Under this cover lie a sweeper robot's computers. A technician must be able to slide it off forward, with its antenna still on.

Distances run rearward from the upper body's front face, heights from the ground:

- Below its front edge, a light band ends at 852 mm.
- Behind, it laps the flat roof, whose top is at 1053 mm and starts at 335 mm. A foam seal between them is squeezed to 2 mm. Roof and foam have slots, open to the front: one 22 mm wide, back to 356 mm, for the antenna's stud and nut, and two 7 mm wide for the cover's studs.
- At each side it rests on sealing tape, squeezed to 3 mm, on a strip that rises from 903 mm high (at 25 mm) to 1053 mm (at 304 mm). The strips reach inward to 271 mm from the centreline as far back as 256 mm, and behind that only to 291 mm. The tape ends at 253 mm.
- An antenna with an M12 stud stands on the centreline at 345 mm and needs a level seat.
- Two M5 studs under the cover, at 371 mm and 210 mm either side of the centreline, take wing nuts under the roof. Three 5 mm pegs behind its front face, 874 mm high, on the centreline and 160 mm either side, go into 7 mm holes in the light band's housing.

Rain must run off. 150 a year, with no budget for a mould.

Without a mould, the cover has to fold from flat sheet. I use 5052 aluminium, 1.9 mm thick, which folds well and stays light enough to slide off by hand.

The front face stands from 853 to 975 mm, 1 mm above the light band. From there the top rises 82 mm over 310 mm, about 15°, so rain runs forward. It then levels out for the last 111 mm, of which the rear 86 mm lie 2 mm above the roof on the foam. The antenna's 12.5 mm hole is there, 35 mm behind the bend, so the antenna's 66 mm foot, which reaches 33 mm forward, has its level seat. With the bend at 333 mm, close to the roof's edge, 21 mm of the foot would overhang a slope that falls away by up to 5 mm. The antenna's seal is to be tested. The level part keeps its full width back to 333 mm and only then tapers; a taper from the bend on would leave gaps of 10 mm beside it at the roof's front edge.

Two cheeks fold down from the sloping top, 289 mm from the centreline. From 23 to 258 mm their lower edges run parallel to the strips, 3 mm above them. From there to 301 mm they run level at 1033 mm and hang inside the strips' edges, 2 mm clear. Since the strips fall away toward the front, nothing catches when the hood is drawn forward.

That clearance alone would let rain in: on each side it leaves a slot 2 mm wide from 256 mm to the roof's front edge at 335 mm. Between the cheek's end at 301 mm and the bend at 310 mm, the slot is 6 mm wide. So I cover each slot with a flap of soft EPDM rubber, 1 mm thick, 90 mm long and 45 mm wide, from 250 to 340 mm. It is glued to 10 mm of the top's edge and down the cheek as far as the strip, 17 mm at most; 2 mm then cross the slot, and at least 15 mm lap strip and roof. The flaps come off with the hood, and are smoothed down by hand when it is back on. The corners between cheeks and front are open seams, to be welded and dressed. The two studs and three pegs are welded on as well; the model leaves them and the rubber flaps out.

The model, in OpenSCAD:

```openscad
// Hood. x runs rearward from the rear axle, so the upper body's front face is at x = -1191; z is the height above the ground.

$fn = 96;
eps = 0.01;

T14 = 1.9;
T11 = 3.04;
AERIAL_STUD = 12;
SEAM = 0.3;  // root gap, each side, where two folded facets meet
SEAM_X = -885;
ROOF_Z = 1053;
NOSE_X = -1191;
NOSE_Y = 289;
NOSE_RETURN = 23;
BAND_TOP = 852;
BROW_Z = 975;
// the bend lies clear of the antenna's foot; the sides run straight as far as the taper
HOOD_CREASE_X = -881;
HOOD_TAPER_X = -858;
HOOD_END = [-770, 252];
CHEEK_Z = 1033;  // lower edges of the cheeks, behind the tape
FOAM_GAP = 2;
TAPE_GAP = 3;
CORNER_X = -1166;
CORNER_TOP = 903;
DOME_X = -846;

HOOD_Z = ROOF_Z + FOAM_GAP + T14;
CHIN_Z = BAND_TOP + 1;
BEND_R = 2 * T14;  // outer radius of the bends; the inner one is T14

slope = atan2(HOOD_Z - BROW_Z, HOOD_CREASE_X - NOSE_X);
brow_back = BEND_R * tan((90 - slope) / 2);  // from the brow to where its bend ends
crease_back = BEND_R * tan(slope / 2);

// the corner panels' top strips, which run in under the hood
strip = atan2(ROOF_Z - CORNER_TOP, SEAM_X - T11 / 2 - CORNER_X);

// Side view: on the tape of the corner panel's strip
function over(x) = [x, CORNER_TOP + (x - CORNER_X) * tan(strip) + TAPE_GAP / cos(strip)];

// Side view: a point u up the slope from the brow and d below its outer face
function on_slope(u, d) = [NOSE_X + u * cos(slope) + d * sin(slope), BROW_Z + u * sin(slope) - d * cos(slope)];

// Distance up the slope at which the cheek's bend line passes x
function bend_u(x) = (x - NOSE_X - BEND_R * sin(slope)) / cos(slope);

module both_sides() {
    children();
    mirror([0, 1, 0]) children();
}

// Extrudes a side view (x, z) across the whole width
module across() {
    rotate([90, 0, 0]) linear_extrude(2 * NOSE_Y + 2, center = true) children();
}

module side_view() {
    polygon([
        [NOSE_X, CHIN_Z - 20], [NOSE_X, BROW_Z], [HOOD_CREASE_X, HOOD_Z],
        [HOOD_END.x + 20, HOOD_Z], [HOOD_END.x + 20, CHIN_Z - 20]
    ]);
}

// Front, slope and roof, bent from one strip
module strip_sheet() {
    difference() {
        intersection() {
            across() difference() {
                offset(r = BEND_R) offset(delta = -BEND_R) side_view();
                offset(r = T14) offset(delta = -BEND_R) side_view();
            }
            translate([0, 0, CHIN_Z]) linear_extrude(HOOD_Z - CHIN_Z + 1) polygon([
                [NOSE_X - 1, NOSE_Y], [HOOD_TAPER_X, NOSE_Y], HOOD_END,
                [HOOD_END.x, -HOOD_END.y], [HOOD_TAPER_X, -NOSE_Y], [NOSE_X - 1, -NOSE_Y]
            ]);
        }
        both_sides() {
            // slope, back to the bends of the cheeks
            translate([NOSE_X - 1, NOSE_Y - BEND_R, BROW_Z - brow_back])
                cube([HOOD_CREASE_X + crease_back - NOSE_X + 1, BEND_R + 2, HOOD_Z - BROW_Z + brow_back + 1]);
            // front, back to the seams
            translate([NOSE_X - 1, NOSE_Y - T14 - SEAM, CHIN_Z - 1])
                cube([T14 + 3, T14 + SEAM + 2, BROW_Z - brow_back - CHIN_Z + 1 + eps]);
        }
    }
}

// Section across the slope: the bend, with a lap into the slope and a long leg down
module cheek_section() {
    c = NOSE_Y - BEND_R;
    polygon(concat(
        [[c - T14, 0]],
        [for (a = [90:-3.75:0]) [c + BEND_R * cos(a), -BEND_R + BEND_R * sin(a)]],
        [[NOSE_Y, -150], [NOSE_Y - T14, -150]],
        [for (a = [0:3.75:90]) [c + T14 * cos(a), -BEND_R + T14 * sin(a)]],
        [[c - T14, -T14]]
    ));
}

module cheek() {
    cheek_x = NOSE_X + NOSE_RETURN;
    stop_x = SEAM_X - 5;
    seam_x = NOSE_X + T14 + SEAM;
    intersection() {
        translate([NOSE_X, 0, BROW_Z]) rotate([0, -slope, 0])
            translate([-50, 0, 0]) rotate([90, 0, 90]) linear_extrude(400) cheek_section();
        across() polygon([
            on_slope(brow_back, -1),
            on_slope(bend_u(stop_x), -1),
            on_slope(bend_u(stop_x), BEND_R),
            [stop_x, CHEEK_Z],
            [SEAM_X - 48, CHEEK_Z],
            over(SEAM_X - 48),
            over(cheek_x),
            [cheek_x, CHIN_Z],
            [seam_x, CHIN_Z],
            on_slope(bend_u(seam_x), BEND_R),
            on_slope(brow_back, BEND_R)
        ]);
    }
}

// The sheet alone, without its studs, pegs and rubber flaps.
module hood() {
    difference() {
        union() {
            strip_sheet();
            both_sides() cheek();
        }
        translate([DOME_X, 0, HOOD_Z]) cylinder(d = AERIAL_STUD + 0.5, h = 80, center = true);
    }
}

hood();
```
